The arm joins a door closer's shaft to the elbow of its linkage. Zero is the shaft's axis and the shoulder that the arm sits on.

- Shaft end: 12.7 mm square, 8 mm long, corners turned to 16.5 mm, tapped M6 for a screw with a 17 x 3 mm washer.
- Elbow axis: 241.3 mm from the shaft, parallel to it. A rivet's shoulder sits at 35.6 mm height; its 8 mm shank is peened over 10.1 mm lower.
- The closer's cover has its top at 10.5 mm, with an opening of 21 mm radius round the shaft. The door's top edge, 26.5 mm from the shaft, is at 13 mm. The arm turns through 213° over both.
- Torque at the shaft: up to 110 N·m when someone shoves the door.
- Visible, indoors or out, dark bronze.
- 200,000 a year.

The arm has to start inside the cover's opening and then rise over cover and door, so it is cranked by 8 mm close to the hub. Its underside then runs 17.5 mm above the shoulder, 4.5 mm over the door.

At this volume a drop forging gives crank, hub and eye in one piece, with 5° of draft on the hub and 3.5° on the eye. The blade is 29 x 9 mm with round edges and tapers towards the elbow. Its section modulus is about 1,040 mm³, so 110 N·m gives at most 106 MPa of bending.

The square is worse off: with about 7 mm of bearing length, its flats see peaks near 420 MPa. That calls for C45, hardened and tempered. The broached hole is 12.78 mm, and the hub is 18.5 mm high, so the washer clamps the arm and not the shaft's end.

Both hub faces and the eye's top are machined, the eye is drilled 8.1 mm, and the arm is powder coated, with both holes masked and, round them, only what the washer, the shaft's shoulder and the rivet's two ends will cover, so that no bare steel shows. A coat of 0.06 mm or more would close the 0.04 mm a side round the shaft's square and the 0.05 mm round the rivet, and under the washer or the rivet's ends it would creep and let screw and rivet go slack.

CAD program (FreeCAD, mm):

```python
"""Main arm. Heights are from the hub's parting plane, 14 mm above the shoulder that the arm sits on."""

from math import cos, radians, sin, tan

import FreeCAD as App
import Part
from FreeCAD import Vector

COVER_H = 89
AXIS_Z = COVER_H / 2
ARM_L = 241.3
HUB_Z, HUB_R, HUB_TOP, ARM_W, ARM_T, CRANK_R = 92.5, 15, 4.5, 29, 9, 7
HUB_SPOT = 19
HUB_PILOT = 13
HUB_SQUARE = 12.78
ARM_PATH = [(4, 0), (14, 0), (22, 8), (34, 8)]
ARM_ROWS = [(*ARM_PATH[-1], ARM_W, ARM_T), (ARM_L - 24, 15, 24, 8), (ARM_L - 13, 17, 18, 8), (ARM_L - 5, 17, 16, 8)]  # x, z, width, thickness
EYE_R, EYE_BOTTOM, EYE_TOP, FORGE_DRAFT, EYE_DRAFT = 12.3, 11.5, 21.6, 5, 3.5
FACE_STOCK = 1
PIN_SHANK = 8
SHOULDER = 34


def boss(radius, z0, z1, draft, edge):
    """A round forged boss, widest at its parting plane z = 0."""
    slope = tan(radians(draft))
    lower = Part.makeCone(radius + slope * z0, radius, -z0, Vector(0, 0, z0))
    upper = Part.makeCone(radius, radius - slope * z1, z1)
    solid = lower.fuse(upper).Solids[0]
    bottom = min(solid.Edges, key=lambda e: e.CenterOfMass.z)
    solid = solid.makeFillet(edge[0], [bottom])
    top = max(solid.Edges, key=lambda e: e.CenterOfMass.z)
    return solid.makeFillet(edge[1], [top])


def slot(x, z, width, thickness):
    """A round-ended section of the arm, square to X."""
    r = thickness / 2
    y = width / 2 - r
    a, b = Vector(x, -y, z - r), Vector(x, y, z - r)
    c, d = Vector(x, y, z + r), Vector(x, -y, z + r)
    return Part.Wire([
        Part.LineSegment(a, b).toShape(),
        Part.Arc(b, Vector(x, y + r, z), c).toShape(),
        Part.LineSegment(c, d).toShape(),
        Part.Arc(d, Vector(x, -y - r, z), a).toShape(),
    ])


def crank():
    """The centre line of the crank, two 45 degree bends of radius CRANK_R."""
    start, (x1, z1), (x2, z2), end = ARM_PATH
    half = radians(45 / 2)
    t = CRANK_R * tan(half)  # from a corner to the end of its bend
    dx, dz = t * cos(radians(45)), t * sin(radians(45))
    mx, mz = CRANK_R * sin(half), CRANK_R * (1 - cos(half))  # from the level end of a bend to its middle
    a, b = Vector(x1 - t, 0, z1), Vector(x1 + dx, 0, z1 + dz)
    c, d = Vector(x2 - dx, 0, z2 - dz), Vector(x2 + t, 0, z2)
    return Part.Wire([
        Part.LineSegment(Vector(start[0], 0, start[1]), a).toShape(),
        Part.Arc(a, a + Vector(mx, 0, mz), b).toShape(),
        Part.LineSegment(b, c).toShape(),
        Part.Arc(c, d - Vector(mx, 0, mz), d).toShape(),
        Part.LineSegment(d, Vector(end[0], 0, end[1])).toShape(),
    ])


HUB_BOTTOM, EYE_MID = AXIS_Z + SHOULDER - HUB_Z, ARM_ROWS[-1][1]


def arm_forging():
    """The main arm before it is cut; stock lies on both faces of the hub and on top of the eye."""
    bend = crank().makePipeShell([slot(*ARM_PATH[0], ARM_W, ARM_T)], True, False)
    beam = Part.makeLoft([slot(*row) for row in ARM_ROWS], True, True)
    hub = boss(HUB_R, HUB_BOTTOM - FACE_STOCK, HUB_TOP + FACE_STOCK, FORGE_DRAFT, (2, 2))
    eye = boss(EYE_R, EYE_BOTTOM - EYE_MID, EYE_TOP + FACE_STOCK - EYE_MID, EYE_DRAFT, (3, 1.5))
    return bend.fuse(beam).fuse(hub).fuse(eye.translated(Vector(ARM_L, 0, EYE_MID)))


result = (
    arm_forging()
    .cut(Part.makeCylinder(HUB_R, 2, Vector(0, 0, HUB_BOTTOM - 2)))
    .cut(Part.makeCylinder(HUB_SPOT / 2, 5, Vector(0, 0, HUB_TOP)))
    .cut(Part.makeCylinder(EYE_R + 1, 2, Vector(ARM_L, 0, EYE_TOP)))
    .cut(Part.makeCylinder(HUB_PILOT / 2, 50, Vector(0, 0, -25)))
    .cut(Part.makeBox(HUB_SQUARE, HUB_SQUARE, 50, Vector(-HUB_SQUARE / 2, -HUB_SQUARE / 2, -25)))  # 1/2 inch drive square
    .cut(Part.makeCylinder(PIN_SHANK / 2 + 0.05, EYE_TOP + 5, Vector(ARM_L, 0, 0)))
    .removeSplitter()
)
Part.show(result)
```
